- Carries a small disc magnet on the end of a motor's shaft, where a sensor reads its angle.
- Datum: the shaft's end face; plus points away from the motor.
- Shaft end: 12.04 across for the last 11.5.
- Magnet: 10 across, 2.5 thick, magnetised across; its outer face belongs at 4.5, on the axis.
- Sensor board's underside at 7.5, with the chip hanging below it.
- The holder turns inside a fixed plastic ring with a bore of 20.4.
- It must not bend the magnet's field. 3000 rpm, near 100 °C, no slip for life.
- Any angle will do: the zero is stored electrically after assembly.
- Fitted before the magnet is. 10,000 a year.

Steel would short the magnet's field, so the holder is brass, C360, which also turns fast. It is round throughout, since no angle has to be kept.

The bore is 12 on a 12.04 shaft end and 7 deep. Pressed home, its floor rests on the shaft's end face, and that alone sets the magnet's height. Brass outgrows steel by less than 0.01 at this size and heat, so most of the 0.04 grip remains.

A web of 2 separates the bore from the magnet's pocket. The pocket is 10.06 across and 2.5 deep: the magnet is glued in flush, with its face at 4.5.

A 4 mm hole through the web lets the air out as the holder goes on. Outside it is 18 across, which leaves 1.2 all round in the fixed ring.

The part in build123d (millimetres):

```python
"""Magnet holder.

z = 0 is its open end, toward the motor; the shaft's end face, the brief's datum, lies at z = 7. Plus z points away from the motor.
"""

from build123d import *

LEAD_IN = 0.5  # chamfer of the bore's mouth and of the outer edges
FLANGE_T = 14.5
BODY_L = 102
REAR_AT = FLANGE_T + BODY_L
REAR_HUB_L = 13.5
COVER_AT = REAR_AT + REAR_HUB_L
NOSE_D = 12
NOSE_END_AT = COVER_AT + 7
HOLDER_D = 18
HOLDER_L = 11.5
HOLDER_VENT = 4
SENSE_D, SENSE_T = 10, 2.5  # the magnet, poled across


def outline(points, plane=Plane.XY):
    """A sketch through corners (x, y) or (x, y, radius)."""
    with BuildSketch(plane) as sketch:
        with BuildLine():
            Polyline(*[p[:2] for p in points], close=True)
        make_face()
        for x, y, *radius in points:
            if radius:
                fillet(sketch.vertices().sort_by_distance((x, y, 0))[0], radius[0])
    return sketch.sketch


def section(points):
    """A half section through corners (r, z), to revolve about z."""
    return outline(points, Plane.XZ)


HOLDER_DEPTH = NOSE_END_AT - COVER_AT
HOLDER_BORE = [(NOSE_D / 2 + LEAD_IN, 0), (NOSE_D / 2, LEAD_IN), (NOSE_D / 2, HOLDER_DEPTH), (HOLDER_VENT / 2, HOLDER_DEPTH)]
HOLDER_POCKET = [(SENSE_D / 2 + 0.33, HOLDER_L), (SENSE_D / 2 + 0.03, HOLDER_L - 0.3), (SENSE_D / 2 + 0.03, HOLDER_L - SENSE_T), (HOLDER_VENT / 2, HOLDER_L - SENSE_T)]

with BuildPart() as holder:
    revolve(section([*HOLDER_BORE, *HOLDER_POCKET[::-1], (HOLDER_D / 2 - LEAD_IN, HOLDER_L), (HOLDER_D / 2, HOLDER_L - LEAD_IN), (HOLDER_D / 2, LEAD_IN), (HOLDER_D / 2 - LEAD_IN, 0)]), Axis.Z)

result = holder.part
```
